An operator hangs the robot's hand-held pendant here between jobs, on the machine's right side plate, which has two M4 threads 28 mm apart on a level line. The pendant's head is 83 mm wide and its grip below is 66 mm wide, with square shoulders between them; it is 33 mm thick, and a cable leaves the bottom. It should drop in from above, lift out with one hand and stay put when the machine shakes. With its cable it weighs about half a kilo, but reckon on 50 N when someone leans on it. The bay leaves about 150 mm beside the plate. Annual quantity is 300.

The pendant has shoulders, so I hang it by them in a fork. The opening is 68 mm wide for the 66 mm grip and open at the front, so the cable needn't be threaded through. Each arm supports 7.5 mm of shoulder, and a 12 mm lip at its tip keeps the pendant from walking off.

It is one blank of 1.5 mm S235, cut by laser. The lips bend up, the back and two side gussets bend down. The gussets stiffen the thin arms, but they stand 3 mm clear of the back's edges and pass no load into it. That goes through the bend behind each arm, 8.5 mm wide: half of the 50 N, 23 mm out, bends it with 575 N mm, which makes about 180 MPa. S235 yields at 235 MPa, so it holds, with little to spare.

The pendant hangs 7 mm off the side plate, so the screw heads clear it. With 50 N at its middle, 23 mm out, the moment is 1.15 N m. The back reaches 10 mm below the screws, so each M4 pulls with about 58 N. The whole holder stands out 43.5 mm. It is tumbled, then powder coated.

CAD program (build123d, mm):

```python
"""Pendant holder. A fork on the right side cover; the origin is the middle of the pendant's back, on the fork."""

from build123d import *

SHEET_T = 1.5
BEND_R = 1.5
COLUMN_X = 235
COLUMN_W = 30
SIDE_T = 5
PENDANT_AT, HOLDER_SCREWS = (262, 219, 437), [(205, 415), (233, 415)]
CLEAR = {3: 3.4, 4: 4.5, 5: 5.5, 8: 9}
UP = (0, 0, 1)
RIGHT = (1, 0, 0)
LEFT = (-1, 0, 0)
REAR = (0, 1, 0)
CUT = Mode.SUBTRACT
BELOW = (Align.CENTER, Align.CENTER, Align.MAX)
SIDE_X = COLUMN_X + COLUMN_W / 2


def span(size, middle=0):
    return middle - size / 2, middle + size / 2


def seat(point, way=UP):
    """The place of a screw or hole at point, whose head or mouth looks along way."""
    return Plane(origin=point, z_dir=way).location


def block(x, y, z, r=0, mode=Mode.ADD, along=Axis.Z):
    """A block between three pairs of coordinates, its edges along one axis rounded to r."""
    solid = Solid.make_box(*(abs(b - a) for a, b in (x, y, z)), Plane((min(x), min(y), min(z))))
    add(solid.fillet(r, solid.edges().filter_by(along)) if r else solid, mode=mode)


def holes(points, way, *steps):
    """Holes of (diameter, depth) steps, whose mouths look along way."""
    with Locations(*[seat(p, way) for p in points]):
        for d, depth in steps:
            Cylinder(d / 2, depth, align=BELOW, mode=CUT)


def outline(*points):
    """A face through corners (x, y) or (x, y, radius)."""
    with BuildSketch() as sketch:
        add(Face(Wire.make_polygon([p[:2] for p in points])))
        for x, y, r in (p for p in points if len(p) == 3):
            fillet(sketch.vertices().sort_by_distance((x, y, 0))[0], r)
    face = sketch.face()
    return face if face.normal_at().Z > 0 else -face


def folded(t, *points):
    """The section of a sheet whose outside follows the points, turning left at each (x, y, inner radius)."""
    line = [Vector(p[:2]) for p in points]
    normals = [Vector(0, 0, 1).cross((b - a).normalized()) for a, b in zip(line, line[1:])]
    inner = [p + (m + n) * t / (1 + m.dot(n)) for p, m, n in zip(line, normals[:1] + normals, normals + normals[-1:])]
    return outline(*[(*p[:2], *(r + t for r in p[2:])) for p in points], *[(q.X, q.Y, *p[2:]) for q, p in zip(inner, points)][::-1])


def prism(face, axis, ends, mode=Mode.ADD):
    """Extrudes a face between two ends of an axis; the face lies in (y, z), (x, z) or (x, y)."""
    plane, way = {"x": (Plane.YZ.offset(ends[0]), RIGHT), "y": (Plane.XZ.offset(-ends[0]), REAR), "z": (Plane.XY.offset(ends[0]), UP)}[axis]
    extrude(plane * face, ends[1] - ends[0], dir=way, mode=mode)


t, zone, (x, y, z) = SHEET_T, SHEET_T + BEND_R, PENDANT_AT
back, tip, half, notch = SIDE_X + SIDE_T - x, 36.5, 47, 34
with BuildPart() as holder:
    prism(folded(t, (tip - 10, 0), (back, 0, BEND_R), (back, -32)), "y", span(2 * (half - zone - 1.5)))
    prism(folded(t, (0, -t), (tip, -t, BEND_R), (tip, 12)), "y", span(2 * (half - zone - 1.5)))
    prism(folded(t, (half, -8), (half, 0, BEND_R), (-half, 0, BEND_R), (-half, -8)), "x", (back + zone + 1.5, 24))
    for side in (-half, half - t):  # gussets
        prism(outline((back + 1, -zone), (back + 1, -27, 1), (24, -8), (24, -zone)), "y", (side, side + t))
    block((-0.5, 60), span(2 * notch), (-t, 20), 2, CUT)
    holes([(back, a - y, b - z) for a, b in HOLDER_SCREWS], LEFT, (CLEAR[4], t))

result = holder.part
```
